Three planet wheels of a tiny reducer need their fixed outer gear, which must also back up a thrust bearing. Measure z forwards from the washer on which the part stands. The planets have 20 teeth of module 0.12, profile shift -0.3, on a radius of 1.8 mm, and lie from z = 0.1 to 1.9; they enter from the front. A 5.4 mm carrier turns from z = 2.0 to 3.1. The bearing's 7 mm outer ring begins at z = 4.5; four stainless M1 screws clamp it back against the part, and it pushes back with up to 90 N besides. The steel housing has a 6.9 mm bore from z = 0.4 to 2.5, and ahead of that a 7 mm bearing seat that must not be scratched. Each tooth in mesh carries about 1.1 N, with grease. Yearly: 1,500.

The centre distance fixes 50 teeth: 1.8 = 0.12 x (50 - 20) / 2. Teeth this fine inside a small bore are best broached. The broach must pass right through, so the teeth run the full 4.5 mm although the planets use 1.8 mm. The tips stand at 5.8 mm, so the carrier turns inside with 0.2 mm all round.

The blank is turned from 42CrMo4, broached, hardened to 50 HRC, and ground outside to 6.92 mm. That size slides through the 7 mm seat without touching it and then grips the 6.9 mm bore with 0.02 mm of press. A small chamfer at the rear starts it.

Outside the tooth roots 0.35 mm of wall remains. Its front face is the bearing's shoulder, of about 5.4 mm². The four clamping screws yield at about 207 N each (0.46 mm² at 450 MPa), so with the 90 N it bears at most 920 N, or 170 MPa; steel of 50 HRC takes over 1,000 MPa. A 0.3 mm lead-in at the front of the teeth helps the planets find their mesh.

CAD program (CadQuery, mm):

```python
"""Ring gear. Its front face is the rear shoulder of the thrust bearing."""

import math
import cadquery as cq

EDGE = 0.1
MODULE = 0.12
RING_TEETH = 50
SHIFT = 0.3
BACKLASH = 0.012
SHIM_X = 17.9
SHIM_T = 0.2
RING_X = SHIM_X + SHIM_T
RING_BORE = 5.8
TOOTH_LEAD_IN = 0.2
SCREW_BEARING = (3, 7, 2)
SCREW_BEARING_X = 22.6
RING_D = SCREW_BEARING[1] - 0.1
RING_FIT_D, RING_L = RING_D + 0.02, SCREW_BEARING_X - RING_X


def flanks(module, teeth, shift, root_r, tip_r, thinning):
    """The flanks of a 20 degree involute wheel, anticlockwise, each as three points of the involute."""
    angle, pitch_r = math.radians(20), module * teeth / 2
    base_r = pitch_r * math.cos(angle)
    involute = lambda a: math.tan(a) - a
    at_base = (module * (math.pi / 2 + 2 * shift * math.tan(angle)) - thinning) / (2 * pitch_r) + involute(angle)
    half = lambda r: at_base - involute(math.acos(base_r / r))
    radii = [root_r, (root_r + tip_r) / 2, tip_r]
    point = lambda r, a: (r * math.cos(a), r * math.sin(a))
    return [[point(r, 2 * math.pi * k / teeth + side * half(r)) for r in radii[::-side]] for k in range(teeth) for side in (-1, 1)]


def toothed(sides):
    wheel = cq.Workplane("XY").moveTo(*sides[-1][-1])
    for start, middle, end in sides:
        wheel = wheel.lineTo(*start).threePointArc(middle, end)
    return wheel.close()


def ring_flanks():
    """The gaps of the ring gear, which its broach cuts."""
    return flanks(MODULE, RING_TEETH, -SHIFT, RING_BORE / 2, MODULE * (RING_TEETH / 2 + 1.25 - SHIFT), -BACKLASH / 2)


ring = (
    cq.Workplane("XY")
    .circle(RING_FIT_D / 2)
    .extrude(RING_L)
    .faces("<Z")
    .edges()
    .chamfer(EDGE)
    .faces(">Z")
    .workplane(origin=(0, 0, RING_L))
    .cskHole(RING_BORE - 2 * EDGE, RING_BORE + 2 * TOOTH_LEAD_IN + 2 * EDGE, 90)
    .cut(toothed(ring_flanks()).extrude(RING_L))
)

result = ring
```
